Eight posts hold the two decks of a racing quadcopter apart and take the blows when it lands upside down.

- Distance between the decks' facing surfaces: 35 mm.
- An M3 screw enters each end through the deck, reaching 5 to 6 mm into the post, and is tightened to 0.6 N m.
- At each front post a propeller tip sweeps past 5.8 mm from the post's axis, and the edge of a camera plate stands 4 mm from it.
- The radio receiver, taped under the top deck, lies midway between two other posts, its sides 3 mm from their axes.
- The craft weighs 0.67 kg loaded, and every gram counts.
- 16,000 a year, all alike.

A plain round post, turned from 5 mm 6061-T6 bar with the bar's own diameter kept, needs little more than facing, drilling and tapping. Its 2.5 mm radius leaves 3.3 mm to the propeller tip, 1.5 mm to the camera plate and only 0.5 mm to the receiver, so a 6 mm bar would touch.

Each end is threaded M3 for 7.5 mm, deeper than the longest screw reaches, and the drill runs on to 9.5 mm to give the tap room. The middle stays solid.

At 0.6 N m an M3 screw pulls about 0.6 / (0.2 x 0.003) = 1,000 N. The section round the thread is 12.6 mm², so it sees 80 MPa, about a third of yield. Both ends are the same, so it can't be fitted wrongly. It has no spanner flats and must be gripped while its screws are turned.

The model, in CadQuery:

```python
"""Standoff."""

import cadquery as cq

M3 = 3
STANDOFF_D, STANDOFF_L, STANDOFF_TAP, STANDOFF_DRILL = 5, 35, 7.5, 9.5


def revolved(points):
    """The solid revolved about z, from (radius, z) points."""
    return cq.Workplane("XZ").polyline(points).close().revolve(360, (0, 0, 0), (0, 1, 0))


tap_drill = (M3 - 0.5) / 2
bore = [
    (0, 0),
    (M3 / 2, 0),
    (M3 / 2, STANDOFF_TAP),
    (tap_drill, STANDOFF_TAP),
    (tap_drill, STANDOFF_DRILL),
    (0, STANDOFF_DRILL + 0.6 * tap_drill),
]

standoff = (
    cq.Workplane("XY")
    .circle(STANDOFF_D / 2)
    .extrude(STANDOFF_L)
    .edges("%CIRCLE")
    .chamfer(0.2)
    .cut(revolved(bore))
    .cut(revolved([(r, STANDOFF_L - z) for r, z in bore]))
)

result = standoff
```
